Visitors watch a robot drop a die into one of six open slots and must see at once which slot belongs to which throw. This is the sign for throw one. It sits on the front of a clear acrylic pane, 40 mm high and 5 mm thick, that runs across slots 100 mm wide. It should look like the face of the die itself, which is off-white, 48 mm across, with a single pip a third of its width. It is seen through the glass of a showcase from a metre or two, carries no load and gets wiped now and then. One goes on each exhibit, 120 a year. Straight behind it, 85 mm back on the stand's clear rear pane, sits a blank plate of the same off-white, also 40 mm square and 14 mm higher than the sign.

The sign copies the die's face, so it is an off-white square with one big pip in the middle. I make it 40 mm square, the full height of the pane, with corners of 1 mm. In a 100 mm slot that leaves 30 mm clear on each side, so neighbouring signs don't run together.

The pip is a 15 mm hole cut right through and filled with a black disc. On a 40 mm plate that is slightly more than the third on the die, and it helps at two metres. Solid black acrylic can't wear off when the plate is wiped, and it needs no printing: the plate is laser cut from 2 mm off-white acrylic and the disc from 2 mm black. Acrylic also cements well to the acrylic pane.

An open hole would be only as dark as what shows through the clear pane behind it. Seen level, that is the off-white blank plate, which fills all but the lowest 1.5 mm or so of the hole. The sign would show a white pip on a white face and couldn't be read at once. So the disc, 14.8 mm across, is cemented to the pane inside the hole once the plate is on. It has 0.1 mm of room all round, lies flush with the face and makes the pip black whatever stands behind. I would judge that in the lit showcase before cutting a batch.

The model, in FreeCAD:

```python
"""Pip plate 1. Its hole takes a disc of black acrylic, 14.8 x 2 mm, cut separately and cemented to the pane."""

import FreeCAD as App
import Part
from FreeCAD import Vector


def corners(length, width):
    return [(i * length / 2, j * width / 2) for i, j in ((1, 1), (-1, 1), (-1, -1), (1, -1))]


PIP_PLATE, PIP_PLATE_T, PIP_PITCH, PIP_D, ACE_D = 40, 2, 11, 8, 15


def disc(radius, x=0, y=0):
    return Part.makeCylinder(radius, PIP_PLATE_T, Vector(x, y, 0))


PIPS = {1: [(0, 0)], 2: [(-1, 1), (1, -1)], 3: [(-1, 1), (0, 0), (1, -1)], 4: corners(2, 2), 5: [*corners(2, 2), (0, 0)], 6: [*corners(2, 2), (-1, 0), (1, 0)]}
count = 1

part = Part.makeBox(PIP_PLATE, PIP_PLATE, PIP_PLATE_T, Vector(-PIP_PLATE / 2, -PIP_PLATE / 2, 0))
part = part.makeFillet(1, [e for e in part.Edges if e.BoundBox.ZLength > PIP_PLATE_T / 2])
for x, y in PIPS.get(count, ()):
    part = part.cut(disc((ACE_D if count == 1 else PIP_D) / 2, x * PIP_PITCH, y * PIP_PITCH))

result = part
Part.show(result)
```
